- The outer cover of a robot's elbow joint. It is seen, knocked and wiped, and comes off for service.
- Datum: the rear edge of the cover band it sits on, z outward. The band is 103.4 mm outside and 98 mm inside.
- Three M3 threaded inserts, 4 mm deep, end at z = 0 on an 86 mm circle, at 60°, 180° and 300°.
- Inside, wires arch over the joint's middle up to z = 8.
- Three more wires, side by side, turn down over a board's edge toward +x. They reach 48 mm from the axis there.
- What gets into the screw holes must not get into the joint.
- 50 a year.

Fifty a year don't pay for a mould, so the cap is laser-sintered in PA12, which is tough enough for knocks and can be dyed.

It is a shallow dome, 106 mm across and 11 mm high. The 2.5 mm roof leaves 8.3 mm or more over the middle, which just clears the arching wires. A lip of 97.5 mm, 2 mm deep, centres it in the band.

The screw bosses run from the datum up into the roof. Each screw's well is therefore closed to the inside, but for the screw's own hole, which its head covers. The heads sit 5 mm down, on 6 mm of solid nylon, so a 10 mm screw uses the full insert.

Toward +x the lip is left away over 40 mm, and the wall behind it is hollowed by 1 mm, so that the three wires can turn down.

The model, in build123d:

```python
"""Elbow cap."""

import math
from types import SimpleNamespace as Sizes
from build123d import *

BOARD = 1.6
COVER_WALL = 2.5
CAP_ANGLES = (60, 180, 300)
LARGE = Sizes(
    name="Large", ratio=120, speed=150, rated=118, peak=200,
    ring=11, ring_screw=4, ring_count=16, ring_dowel=(5, 10), spigot_wall=8, socket_floor=-2,
    bearing=(28, 95, 15), race=66, count=8, screw=4, outer_circle=83, outer_length=20, out_screw=8, out_circle=42, out_length=18,
    web_end=38, pilot=67, spline=85, spline_circle=75, spline_end=47, cup=62, boss=40, boss_thick=6, tie_length=60, tie_angle=22.5, dowels=(11.25, 191.25),
    ball=(30, 42, 7), shaft_seal=36, stator=68, stator_bore=44, stator_length=22, rotor_bore=32, collar=35,
    nose_seal=(24, 32, 4), gear_seat=26, land=28, flat=0.8, ring_seat=26, shaft_bore=22, tube=21, tube_bore=17, tail_ball=(20, 27, 4), bus_angle=180, lead_angle=90, brake_angle=270, wire=2.6, lead=2.2,
    brake=56, brake_hub=36, brake_circle=47, brake_screw=3, posts=(45, 135, 225, 315), encoder=42, board=86, socket_r=31, arch=7.5)
SMALL = Sizes(
    name="Small", ratio=100, speed=180, rated=22, peak=34,
    ring=8, ring_screw=3, ring_count=8, ring_dowel=(3, 8), spigot_wall=6, socket_floor=-1,
    bearing=(16, 70, 12), race=41.5, count=6, screw=3, outer_circle=57, outer_length=16, out_screw=5, out_circle=27, out_length=14,
    web_end=31, pilot=48, spline=60, spline_circle=54, spline_end=38, cup=43, boss=27, boss_thick=5, tie_length=50, tie_angle=30, dowels=(),
    ball=(17, 26, 5), shaft_seal=22, stator=48, stator_bore=29, stator_length=16, rotor_bore=19, collar=21,
    nose_seal=(14, 20, 3), gear_seat=15, land=16, flat=0.4, ring_seat=15, shaft_bore=11.8, tube=11, tube_bore=8, tail_ball=(10, 15, 3), bus_angle=225, lead_angle=120, brake_angle=272, wire=2.2, lead=2.6,
    brake=40, brake_hub=22, brake_circle=33, brake_screw=2.5, posts=(60, 180, 300), encoder=28, board=68, socket_r=23, arch=9.6)
BEARING_Z = 4
POST_LENGTH = 17
ENCODER_RING = 2.5
ENCODER_HUB = 0.4
READ_HEAD = 2
AIR_GAP = 0.5
CIRCLIPS = {10: Sizes(groove=9.6, thick=1, wide=1.8), 15: Sizes(groove=14.3, thick=1, wide=2.2), 20: Sizes(groove=19, thick=1.2, wide=2.6), 26: Sizes(groove=24.9, thick=1.2, wide=3.1)}  # DIN 471
for d in (LARGE, SMALL):
    d.web_z = BEARING_Z + d.bearing[2]
    d.gear_end = d.spline_end - 2
    d.gear_z = d.web_end - 2
    d.front_ball = d.spline_end + 4
    d.stator_z = d.front_ball + d.ball[2] + 1
    d.rear_ball = d.stator_z + d.stator_length + 1
    d.case_end = d.rear_ball + 1.5
    d.brake_z = d.rear_ball + d.ball[2] + 2
    d.board_z = d.brake_z + POST_LENGTH
    d.motor_ring = d.board_z - READ_HEAD - AIR_GAP - ENCODER_RING
    d.joint_ring = d.board_z + BOARD + READ_HEAD + AIR_GAP
    d.tail_z = d.joint_ring + ENCODER_RING + ENCODER_HUB
    d.tail_clip = d.tail_z + d.tail_ball[2]
    d.tube_end = d.tail_clip + CIRCLIPS[d.tail_ball[0]].thick + 1.8
ELBOW = Sizes(name="Elbow", drive=LARGE, d=103, port_z=60, port_d=100, shoulder=59, rim=31, cap_z=118, cap_high=11, cap_circle=86, spigot=84, seal=(89, 95))
CLEARANCE = {2.5: 2.9, 3: 3.4, 4: 4.5, 5: 5.5, 6: 6.6, 8: 9, 10: 11}
ON = (Align.CENTER, Align.CENTER, Align.MIN)


def polar(r, angle):
    return r * math.cos(math.radians(angle)), r * math.sin(math.radians(angle))


def outline(points, plane=Plane.XY):
    """A sketch through points; a third number chamfers that corner, or rounds it if negative."""
    with BuildSketch(plane) as sketch:
        with BuildLine():
            Polyline(*[p[:2] for p in points], close=True)
        make_face()
        for x, y, size in (p for p in points if len(p) > 2):
            corner = sketch.vertices().sort_by_distance((x, y, 0))[0]
            chamfer(corner, size) if size > 0 else fillet(corner, -size)
    return sketch.sketch


def lathe_section(points):
    """The half section of a round piece, from (diameter, z) corners."""
    return outline([(p[0] / 2, *p[1:]) for p in points], Plane.XZ)


def rod(d, z0, z1, mode=Mode.ADD):
    with Locations((0, 0, z0)):
        Cylinder(d / 2, z1 - z0, align=ON, mode=mode)


def block(x, y, z, mode=Mode.ADD):
    with Locations((min(x), min(y), min(z))):
        Box(abs(x[1] - x[0]), abs(y[1] - y[0]), abs(z[1] - z[0]), align=Align.MIN, mode=mode)


def cap_bolts(h, z):
    return [Pos(*polar(h.cap_circle / 2, a), z) for a in CAP_ANGLES]


h = ELBOW

rim, top, lip = h.d + 3, h.cap_high, h.d - 2 * COVER_WALL - 0.5
with BuildPart() as cap:
    revolve(lathe_section([(0, top), (rim - 22, top - 0.4, -12), (rim - 3, top - 3.5, -3), (rim - 2, 3.5), (rim, 3.2, -1), (rim, 0, -0.8), (lip, 0), (lip, -2), (0, -2)]), Axis.Z)
    with BuildPart(mode=Mode.SUBTRACT):
        revolve(lathe_section([(0, -2), (lip - 3, -2), (lip - 3, top - 5.6), (rim - 24, top - COVER_WALL - 0.2), (0, top - COVER_WALL)]), Axis.Z)
        with Locations(*cap_bolts(h, 0)):
            rod(10, 0, top, Mode.SUBTRACT)  # the bosses run up into the roof, and close the screws' wells
    block((h.d / 2 - 10, h.d), (-20, 20), (-3, 0), Mode.SUBTRACT)  # the cables pass here
    block((0, lip / 2 - 0.5), (-6, 6), (0, 4), Mode.SUBTRACT)
    with Locations(*cap_bolts(h, 0)):
        rod(9, -2, 0, Mode.SUBTRACT)
        rod(CLEARANCE[3], 0, top, Mode.SUBTRACT)
        rod(6.4, top - 5, top, Mode.SUBTRACT)

result = cap.part
```
